The sides of a robot's thigh are bare plates with screw heads and a cable on them. One cover, the same for left and right, hides each side. Heights are from the knee axis, widths from the leg's middle plane.

- Thigh plate: outer face at 116 mm; hip axis 310 mm above the knee; round ends of 56 mm radius, and up to 72 mm wide to the rear.
- Screw heads reach out to 124 mm, the cable and its clip to 131 mm.
- The pelvis turns inside it and reaches 98 mm.
- Outer limit: 165 mm, where the hanging hand needs its room.
- A separate spine, bonded inside along the centre line, holds it by two studs at heights of 88 and 198 mm.
- It carries only its own weight and knocks. 100 a year.

One open bowl without undercuts serves both sides, so it is formed from ABS sheet over a single tool and painted. The wall is 2.5 mm. The sides have 4° of draft, and the outline is the same to the front and the rear, so the piece fits either side of the leg when turned round.

It is 184 mm wide at its broadest and runs from 72 mm below the knee to 88 mm above the hip, which covers the plate's round ends. The rim is trimmed at 101 mm from the middle plane, 3 mm clear of the pelvis. The crown reaches 146 mm. Its inside is then at 143.5 mm, and at 142 mm over the cable's clip, which sits 36 mm in front of the centre line: 11 mm clear.

The top closes in a dome. The lower end is rounded, and a flat facet slopes in from the knee's centre down. The bowl has no holes or screws of its own, as the bonded spine does the holding.

CAD program (FreeCAD, mm):

```python
"""Thigh cheek. z is the height over the knee axis; y points outward, and y = 0 lies 98 mm from the leg's middle plane."""

import FreeCAD as App
import Part
from FreeCAD import Vector
import math

CHEEK_ROWS = [(-72, 92, -48, 48, 3), (40, 92, -48, 48, 3), (270, 89, -47, 47, 2.8), (398, 88, -46, 46, 2.8)]  # along the thigh: across it, then out from the rim
CHEEK_TRIM = 3
CHEEK_WALL = 2.5


def section(z, half, front, back, n, slope):
    """24 points at even steps round the outline at height z. n: 2 an ellipse, 3 full, 6 nearly square. Both halves lean in from the widest line by slope."""
    mid, halves = (front + back) / 2, []
    for high in (back - mid, front - mid):
        turns = [k * math.pi / 400 for k in range(201)]
        rise = [math.sin(t) ** (2 / n) for t in turns]
        fine = [Vector((half - slope * abs(high) * r) * math.cos(t) ** (2 / n), mid + high * r, z) for t, r in zip(turns, rise)]
        run = [0.0]
        for a, b in zip(fine, fine[1:]):
            run.append(run[-1] + (b - a).Length)
        quarter = []
        for k in range(6):
            s = run[-1] * k / 6
            i = max(j for j in range(200) if run[j] <= s)
            quarter.append(fine[i] + (fine[i + 1] - fine[i]) * ((s - run[i]) / (run[i + 1] - run[i])))
        halves.append([*quarter, Vector(0, mid + high, z), *(Vector(-p.x, p.y, z) for p in reversed(quarter))])
    return halves[0] + halves[1][-2:0:-1]


def spline(points, start, end):
    """The smooth cubic curve that meets the points at parameters 0, 1, 2...; start and end are its end derivatives."""
    last = len(points) - 1
    sums = [points[0] * 3 + start, *(p * 6 for p in points[1:-1]), points[-1] * 3 - end]
    diagonal = [2.0] + [4.0] * (last - 1) + [2.0]
    for i in range(1, last + 1):
        factor = 1 / diagonal[i - 1]
        diagonal[i] -= factor
        sums[i] = sums[i] - sums[i - 1] * factor
    poles = [sums[-1] * (1 / diagonal[-1])]
    for i in reversed(range(last)):
        poles.append((sums[i] - poles[-1]) * (1 / diagonal[i]))
    poles.reverse()
    poles = [points[0], points[0] + start * (1 / 3), *poles[1:-1], points[-1] - end * (1 / 3), points[-1]]
    curve = Part.BSplineCurve()
    curve.buildFromPolesMultsKnots(poles, [4] + [1] * (last - 1) + [4], [float(k) for k in range(last + 1)], False, 3)
    return curve.toShape()


def section_wire(points, slope):
    """The closed curve through the back half of a section's points."""
    half = points[:13]
    start, end = [Vector(-slope, turn, 0).normalize() * (half[1] - half[0]).Length for turn in (1, -1)]
    return Part.Wire([spline(half, start, end), Part.makeLine(half[-1], half[0])])


def inside(grid, wall):
    """The sections moved in by the wall, square to the skin."""
    room = []
    for i, row in enumerate(grid):
        below, above, points = grid[max(i - 1, 0)], grid[min(i + 1, len(grid) - 1)], []
        for k, p in enumerate(row):
            up = above[k] - below[k]
            q = p - (row[(k + 1) % 24] - row[k - 1]).cross(up).normalize() * wall
            if i in (0, len(grid) - 1):
                way = 1 if i else -1
                q = Vector(q.x, q.y, p.z - way * wall)
            points.append(q)
        room.append(points)
    return room


def rounded(row, depth, how):
    """Rows that close an end over depth: a "dome", or a crowned drum about "x" or "y"."""
    z, half, front, back, n = row
    mid, out = (front + back) / 2, []
    for f in (0.12, 0.2, 0.3, 0.4, 0.5, 0.6, 0.7, 0.8, 0.87, 0.93, 0.97, 0.99, 1):
        full = (1 - (1 - f * f) ** 1.75) ** (1 / 3.5)
        fx, fy = {"dome": (f, f), "x": (full, f), "y": (f, full)}[how]
        out.append((z + depth * (1 - math.sqrt(1 - f * f)), half * fx, mid + (front - mid) * fy, mid + (back - mid) * fy, n))
    return out


def even(rows):
    """Rows at even steps, on curves that pass through the given ones and never overshoot them."""
    steps = [math.hypot(b[0] - a[0], max(abs(v - u) for u, v in zip(a[1:4], b[1:4]))) for a, b in zip(rows, rows[1:])]
    rates = [[(v - u) / h for u, v in zip(a, b)] for a, b, h in zip(rows, rows[1:], steps)]
    slopes = [rates[0], *([2 * p * q / (p + q) if p * q > 0 else 0 for p, q in zip(a, b)] for a, b in zip(rates, rates[1:])), rates[-1]]
    out, count = [], min(max(round(sum(steps) / 11), 20), 36)
    for i in range(count):
        s, k = i * sum(steps) / (count - 1), 0
        while k < len(steps) - 1 and s > steps[k]:
            s, k = s - steps[k], k + 1
        t, h = s / steps[k], steps[k]
        out.append([(1 + 2 * t) * (1 - t) ** 2 * a + t * (1 - t) ** 2 * h * p + t * t * (3 - 2 * t) * b + t * t * (t - 1) * h * q
                    for a, b, p, q in zip(rows[k], rows[k + 1], slopes[k], slopes[k + 1])])
    return out


def body(rows, wall, start, end, draft):
    """A smooth solid up through the rows; with wall, the room inside it. start, end: (depth, how) closes that end."""
    rows = rounded(rows[0], *start) + rows[1:]
    rows = rows[:-1] + rounded(rows[-1], -end[0], end[1])[::-1]
    slope = math.tan(math.radians(draft))
    grid = [section(*row, slope) for row in even(rows)]
    if wall:
        grid = inside(grid, wall)
    return Part.makeLoft([section_wire(points, slope) for points in grid], True, False, False, 8)


def cheek_skin(wall=0.0):
    """The rim lies in y = 0 until it is trimmed; a facet runs down from the knee's centre."""
    skin = body(CHEEK_ROWS, wall, start=(70, "y"), end=(88, "dome"), draft=4)
    corners = [(52 - 1.1 * wall, 4), (14 - 1.1 * wall, -80), (80, -80), (80, 4)]
    facet = Part.makePolygon([Vector(-200, y, z) for y, z in corners + corners[:1]])
    return skin.cut(Part.Face(facet).extrude(Vector(400, 0, 0)))


cheek = cheek_skin()
cheek = cheek.common(Part.makeBox(400, 100 - CHEEK_TRIM, 700, Vector(-200, CHEEK_TRIM, -200)))
cheek = cheek.cut(cheek_skin(CHEEK_WALL))

result = cheek
Part.show(result)
```
